Each panel of an aircraft's V-tail plugs into a socket on the foam body. Datum, in mm: x outward from the joint face, y aft of the hinge line, z through the panel.

- Panel spar: carbon, Ø5.95, at y −76, reaching in to x −44. It must be held without play and come out for transport.
- Panel peg: tapered, Ø5 at its root and 7 long, at y −34, with an M2 thread across it at x −2.25. A screw must pull it tight.
- Outline flush with the panel: symmetric aerofoil, nose y −138, about 16 thick.
- Foam lies at x −4.5; a servo cover begins at y −25.4.
- Behind the foam face the spar's housing passes a Ø11.5 hole in the foam and bonds into a yoke, whose bore narrows from Ø11.1 at x −18 to Ø10.5 at x −44.
- The panel pulls 15 N, 175 out.
- One shape serves left and right; 800 a year.

The spar's grip decides this part. The panel's 15 N at 175 mm makes about 2.6 N m; spread over the 44 mm depth, that is a couple of some 60 N. So a stub, Ø10.3 at its end, runs the full depth behind a 4.5 mm plate, with about 2 mm of wall round the bore.

Glass-filled nylon is stiff enough and takes threads. At 800 a year from one shape, an injection mould pays. The bore is moulded small and tapered, then reamed parallel to 6 mm, because a tapered hole would let the spar rock.

An M2.5 set screw through the plate holds the spar. A clearance hole and flat seats at the peg take the M2 screw. Both features exist above and below, so the same socket fits either side.

Four pockets behind a 1.5 mm web keep the plate from sinking as it cools.

CAD program (FreeCAD, mm):

```python
"""Tail socket. The fuselage's side of the tail joint: it takes the peg, and the spar in a reamed bore with a set screw."""

import math
import FreeCAD as App
import Part
from FreeCAD import Vector

DRAFT = 1.2
SLOPE = math.tan(math.radians(DRAFT))
TRAILING_EDGE = 3
RIB_WEB = 1.5
TAIL = [(0, -138, 42, 15), (240, -138, 36, 14), (302, -133, 35, 12), (337, -116, 34, 9), (358, -84, 34, 6), (368, -35, 34, 4), (376, 18, 34, 2)]
TAIL_RIB = 4.5
TAIL_SOCKET_END = -26
TAIL_LOCK_X, TAIL_LOCK_SEAT, TAIL_SET_SCREW = -2.25, 6, (2.5, 5)
TAIL_CORES = [(-131, 2.4, -109, 5.5), (-107.5, 5.6, -83, 6.1), (-69, 6, -52, 5.6), (-50.5, 5.6, -40, 5.1), (-23, 4.2, -8, 3.2)]  # y and half height at both ends
TAIL_SPAR_Y = -76
TAIL_SPAR_D = 6
TAIL_SPAR_X = (-44, 290)
TAIL_SOCKET_D = 10.3
TAIL_PEG_Y = -34
TAIL_PEG_D = 5
TAIL_PEG_HOLE = 2.2


def lean(degrees):
    return math.tan(math.radians(degrees))


def outline(points, r=0):
    """A closed wire through the points of one plane, its corners rounded."""
    corners = []
    for before, at, after in zip(points[-1:] + points, points, points[1:] + points[:1]):
        a, b = (before - at).normalize(), (after - at).normalize()
        half = math.acos(a.dot(b)) / 2
        run = r / math.tan(half)
        corners.append((at + a * run, at + (a + b).normalize() * (r / math.sin(half) - r), at + b * run))
    edges = []
    for (start, middle, end), following in zip(corners, corners[1:] + corners[:1]):
        if r:
            edges.append(Part.Arc(start, middle, end).toShape())
        edges.append(Part.LineSegment(end, following[0]).toShape())
    return Part.Wire(edges)


def grown(points, by):
    """A polygon with its sides moved outward; its points run counterclockwise seen from +x."""
    out = []
    for before, at, after in zip(points[-1:] + points, points, points[1:] + points[:1]):
        m = (at - before).normalize().cross(Vector(1, 0, 0))
        n = (after - at).normalize().cross(Vector(1, 0, 0))
        out.append(at + (m + n) * (by / (1 + m.dot(n))))
    return out


def span(a0, a1, b0, b1):
    return [(a0, b0), (a1, b0), (a1, b1), (a0, b1)]


def drafted(points, floor, mouth, r=0):
    """A prism along x that has the (y, z) outline at its floor and opens toward its mouth."""
    ends = ((floor, 0), (mouth, abs(mouth - floor) * SLOPE))
    wires = [outline(grown([Vector(x, y, z) for y, z in points], by), r) for x, by in ends]
    return Part.makeLoft(wires, True, True)


def pin(floor, mouth, d, slope=SLOPE):
    """A round core or boss that has its diameter at the floor and opens toward the mouth."""
    way = Vector(*mouth) - Vector(*floor)
    if slope:
        return Part.makeCone(d / 2, d / 2 + way.Length * slope, way.Length, Vector(*floor), way)
    return Part.makeCylinder(d / 2, way.Length, Vector(*floor), way)


def rod(a, b, d):
    return pin(a, b, d, 0)


def countersink(at, along, d):
    """A 90 degree cone that is d across at its mouth."""
    return Part.makeCone(d / 2, 0, d / 2, Vector(*at), Vector(*along))


def less(shape, tools):
    for tool in tools:
        shape = shape.cut(tool)
    return shape


def tail_section(x, front, rear, thick):
    """The tail's symmetric four-digit aerofoil at x."""
    marks = [k / 8 for k in range(-8, 9)]
    half = lambda c: 5 * thick * (0.2969 * math.sqrt(c) - 0.126 * c - 0.3516 * c ** 2 + 0.2843 * c ** 3 - 0.1036 * c ** 4) + TRAILING_EDGE / 2 * c
    points = [Vector(x, front + (rear - front) * m * m, math.copysign(half(m * m), m)) for m in marks]
    curve = Part.BSplineCurve()
    curve.interpolate(Points=points, Parameters=marks)
    return Part.Wire([curve.toShape(), Part.LineSegment(points[-1], points[0]).toShape()])


def tail_plate(back, start, end):
    """A plate on the tail's aerofoil between the foam at back and the joint, from start to end along the chord."""
    _, front, rear, thick = TAIL[0]
    plate = Part.makeLoft([tail_section(back, front, rear, thick), tail_section(0, front + 0.1, rear, thick - 0.2)], True, True)
    return plate.common(drafted(span(start, end, -20, 20), -back, 2 * back))


def tail_rib(back, end):
    """The plate from the leading edge, cored from the foam's side."""
    cores = [drafted([(a, -h), (b, -k), (b, k), (a, h)], math.copysign(RIB_WEB, back), 1.2 * back, 1) for a, h, b, k in TAIL_CORES if b < end]
    return less(tail_plate(back, TAIL[0][1] - 9, end), cores)


def tail_lock(y, d):
    return rod((TAIL_LOCK_X, y, -10), (TAIL_LOCK_X, y, 10), d)


def tail_socket_core():
    """The spar's bore as moulded, before it is reamed."""
    return pin((TAIL_SPAR_X[0], TAIL_SPAR_Y, 0), (0, TAIL_SPAR_Y, 0), TAIL_SPAR_D - 1.2, lean(0.5))


def tail_stub():
    return pin((TAIL_SPAR_X[0], TAIL_SPAR_Y, 0), (-TAIL_RIB, TAIL_SPAR_Y, 0), TAIL_SOCKET_D, lean(0.6))


def tail_socket_blank():
    plate = tail_rib(-TAIL_RIB, TAIL_SOCKET_END).fuse(tail_stub())
    seats = [Part.makeBox(TAIL_RIB, 4.6, 10 - TAIL_LOCK_SEAT, Vector(-TAIL_RIB, TAIL_PEG_Y - 2.3, z)) for z in (TAIL_LOCK_SEAT, -10)]  # for the lock screw's head
    return less(plate, [tail_socket_core(), pin((-TAIL_RIB, TAIL_PEG_Y, 0), (0, TAIL_PEG_Y, 0), TAIL_PEG_D + 0.1, lean(0.6)), *seats])


result = less(tail_socket_blank(), [
    rod((TAIL_SPAR_X[0], TAIL_SPAR_Y, 0), (0, TAIL_SPAR_Y, 0), TAIL_SPAR_D),
    countersink((0, TAIL_SPAR_Y, 0), (-1, 0, 0), TAIL_SPAR_D + 1),
    tail_lock(TAIL_PEG_Y, TAIL_PEG_HOLE),
    tail_lock(TAIL_SPAR_Y, TAIL_SET_SCREW[0]),
]).removeSplitter()
Part.show(result)
```
